The control cabinet's electrical units are to be wired on the bench and put in as one panel. Design that panel.

It goes in through an opening of 460 x 640 mm with 10 mm corners, and sits on four posts with M6 threads, 412 mm apart across and 592 mm up. From the panel's centre (across, up), pairs of M4 screws hold six units: at -60 and at 150, heights -291 and -99; at 100, heights -237 and -153; at -100, 60 and 150, heights -67 and 97. A top hat rail is screwed at ±192, height 200, and an earth lead at 165, height 280.

Everything together weighs about 13 kg. The units' metal cases are painted, and must be earthed through the panel. The rear is out of reach once it is mounted. Dry cabinet air, 300 a year.

Galvanised sheet is the simple answer: it needs no paint, so its whole face is bare zinc, and one screw earths it. The units' own paint would still insulate them. It must be scraped off their backs round the screw holes before they are mounted, and each case then measured to the earth screw: 0.1 ohm at most.

The plate is 440 x 620 mm, which leaves 10 mm all round in the opening. Its corners have a 5 mm radius.

Since nobody can hold a nut behind it, all 15 small screws go into threads in the sheet. That sets the thickness: 4 mm gives M4 nearly six turns. It is also stiff enough to be carried by its edges when loaded, without folded rims, and weighs 440 × 620 × 4 mm × 7.85 g/cm³ = 8.6 kg. The laser cuts the outline and all holes in one setting, so the pattern is true to the units; the M4 holes are tapped afterwards. Four 6.6 mm holes at the corners pass the M6 screws, with play for the posts.

The part in CadQuery (millimetres):

```python
"""Backplate. z = 0 is the face that carries the units.."""

import cadquery as cq


class Sizes:
    """A set of named sizes."""

    def __init__(self, name, bought, size, at, grams):
        self.name = name
        self.bought = bought
        self.size = size
        self.at = at
        self.grams = grams


CLEAR = {3: 3.4, 4: 4.5, 5: 5.5, 6: 6.6, 8: 9, 10: 11, 12: 13.5, 20: 22}
BUTTON = "ISO7380"
HOOD_SCREW = (BUTTON, 6, 12)
UNIT_SCREW = (BUTTON, 4, 10)
BACKPLATE = (440, 620, 4)
UNITS = [
    Sizes(name="Arm supply", bought="power supply 230 V to 48 V 3 kW, 125 A peak", size=(278, 178, 64), at=(-60, -195), grams=4000),
    Sizes(name="Braking shunt", bought="regeneration clamp and soft start 48 V, with 300 W resistor, 4 kW for 1.5 s", size=(60, 178, 40), at=(150, -195), grams=900),
    Sizes(name="Robot controller", bought="robot controller 24 V 40 W, CAN and EtherCAT master", size=(200, 150, 70), at=(-100, 15), grams=2200),
    Sizes(name="Lift drive", bought="servo drive 230 V 750 W, 15 A peak, with two-channel STO and brake output", size=(55, 150, 170), at=(60, 15), grams=1500),
    Sizes(name="Mains filter", bought="mains filter 250 V 20 A", size=(60, 150, 45), at=(150, 15), grams=600),
    Sizes(name="Arm fuse", bought="fuse holder with fuse 58 V 63 A", size=(28, 70, 36), at=(100, -195), grams=90)]
DIN_L = 400
DIN_Y = 200


def both(half):
    return (-half, half)


EARTH_SCREW_AT = (165, 280)


def unit_screws(u):
    x, y = u.at
    return [(x, y + dy) for dy in both(u.size[1] / 2 + 7)]


def din_screws():
    return [(x, DIN_Y) for x in both(DIN_L / 2 - 8)]


def backplate_threads():
    return [p for u in UNITS for p in unit_screws(u)] + din_screws() + [EARTH_SCREW_AT]


result = (
    cq.Workplane("XY")
    .rect(BACKPLATE[0], BACKPLATE[1])
    .extrude(-BACKPLATE[2])
    .edges("|Z")
    .fillet(5)
    .faces(">Z")
    .workplane(origin=(0, 0, 0))
    .rarray(BACKPLATE[0] - 28, BACKPLATE[1] - 28, 2, 2)
    .hole(CLEAR[HOOD_SCREW[1]])
    .faces(">Z")
    .workplane(origin=(0, 0, 0))
    .pushPoints(backplate_threads())
    .hole(UNIT_SCREW[1])
)
```
